Eight cables, 5 to 7 mm thick and 48 wide side by side, ride on a carriage and must turn from level to upright to leave a machine through a slot 16 wide. The guide is fixed to a moving steel bracket, from whose top and front edge, and from the slot's middle, all sizes count. The front edge is that of the bracket's cross strip; a tongue ahead of the threads runs 25 further forward. Two M4 threads lie 46.5 to the side, 7 and 19 back. They lie between a screw head that ends 35 to the side and a cable chain that begins 58 to the side. The cables arrive level, 56 to the side and 12 up, and leave 42 up in the slot's middle. On the cables' side the slot's edge is a plate from 30 to 36 up; on the other it is a wall as high, which runs down past the bracket. Behind the bracket, which ends 24 back, there is room to 98 back under a rib 20 up; from 44 back on, a guard lies below, 0.5 up. The cables must bend no tighter than three times their thickness, and never touch the slot's edges over a 1,250 stroke. We make 400 a year.

The cables lie in one layer, so the guide is a flat duct: 54 wide, 12 thick, with walls of 1.5. Inside are 51 x 9, enough for the 48 mm row and the 7 mm cables. In the 16 mm slot it has 2 on each side where it stands upright, and 1.4 at the plate's lower edge, where it still bends. Where it runs level it reaches from 6 to 18 up, clear of both guard and rib.

Its middle line bends at a radius of 22, just over three times 7. The duct ends where the cables leave, 42 up.

A foot 8 thick and 19 wide reaches forward onto the bracket with two 4.5 holes, and is joined to the duct by an upright web. The web ends 38.5 back, 5.5 ahead of the guard.

A hollow bend like this would need a mould with a curved core, which 400 a year don't pay for. It is sintered from PA12 instead. Both ends are open, so the powder runs out. The nylon also won't cut a cable's sheath.

CAD program (FreeCAD, mm):

```python
"""Cable elbow. A flat duct that takes the carriage's cables up through the slot, clear of its edges.
The origin is the machine's: the slot's middle is x = -91, the bracket's front edge y = 600 and its top z = 114. x runs to the side, y back and z up."""

import math

import FreeCAD as App
import Part
from FreeCAD import Vector

WALL_T = 12
CENTRE_X = 111
BLADE_SLOT = 16
CENTRE_IN = CENTRE_X - WALL_T
SHIM_T = 1
REACH_Z = 76
CARRIER_H = 66
BLADE_T = 12
BLADE_X = BLADE_SLOT / 2 - CENTRE_IN
BRACKET_T = 5
BRACKET_Y0 = 600
BRACKET_Z = REACH_Z + CARRIER_H / 2
ELBOW_Z, ELBOW_X1, ELBOW_Y0, ELBOW_Y1, ELBOW_R, ELBOW_WALL = 126, -35, 637, 691, 22, 1.5  # the cables' duct through the slot
ELBOW_FOOT, ELBOW_SCREWS = (19, 8), [(-44.5, 607), (-44.5, 619)]
BRIDGE_Z = 157
CLEAR = {3: 3.4, 4: 4.5, 5: 5.5, 6: 6.6, 8: 9}


def block(x0, x1, y0, y1, z0, z1):
    return Part.makeBox(x1 - x0, y1 - y0, z1 - z0, Vector(x0, y0, z0))


def bent(t, y0, y1):
    """A bar t thick from y0 to y1 whose middle runs in from the side and bends up through the slot."""
    x, z = BLADE_X + ELBOW_R, ELBOW_Z + ELBOW_R  # the bend's centre
    top = BRIDGE_Z - SHIM_T
    inner, outer = ELBOW_R - t / 2, ELBOW_R + t / 2

    def bend(r):
        d = r * math.sqrt(0.5)
        return Part.Arc(Vector(x, y0, z - r), Vector(x - d, y0, z - d), Vector(x - r, y0, z)).toShape()

    def line(x0, z0, x1, z1):
        return Part.LineSegment(Vector(x0, y0, z0), Vector(x1, y0, z1)).toShape()

    section = Part.Wire([
        line(ELBOW_X1, z - outer, x, z - outer),
        bend(outer),
        line(x - outer, z, x - outer, top),
        line(x - outer, top, x - inner, top),
        line(x - inner, top, x - inner, z),
        bend(inner),
        line(x, z - inner, ELBOW_X1, z - inner),
        line(ELBOW_X1, z - inner, ELBOW_X1, z - outer),
    ])
    return Part.Face(section).extrude(Vector(0, y1 - y0, 0))


foot = BRACKET_Z + BRACKET_T
(wide, thick), way = ELBOW_FOOT, BLADE_T - 2 * ELBOW_WALL

elbow = bent(BLADE_T, ELBOW_Y0, ELBOW_Y1)
elbow = elbow.cut(bent(way, ELBOW_Y0 + ELBOW_WALL, ELBOW_Y1 - ELBOW_WALL))
elbow = elbow.multiFuse([
    block(ELBOW_X1 - wide, ELBOW_X1, BRACKET_Y0, ELBOW_Y0, foot, foot + thick),
    block(ELBOW_X1 - wide, ELBOW_X1, ELBOW_Y0 - thick, ELBOW_Y0 + ELBOW_WALL, foot, ELBOW_Z + BLADE_T / 2),
]).removeSplitter()
elbow = elbow.cut([Part.makeCylinder(CLEAR[4] / 2, thick, Vector(x, y, foot)) for x, y in ELBOW_SCREWS])

result = elbow
Part.show(result)
```
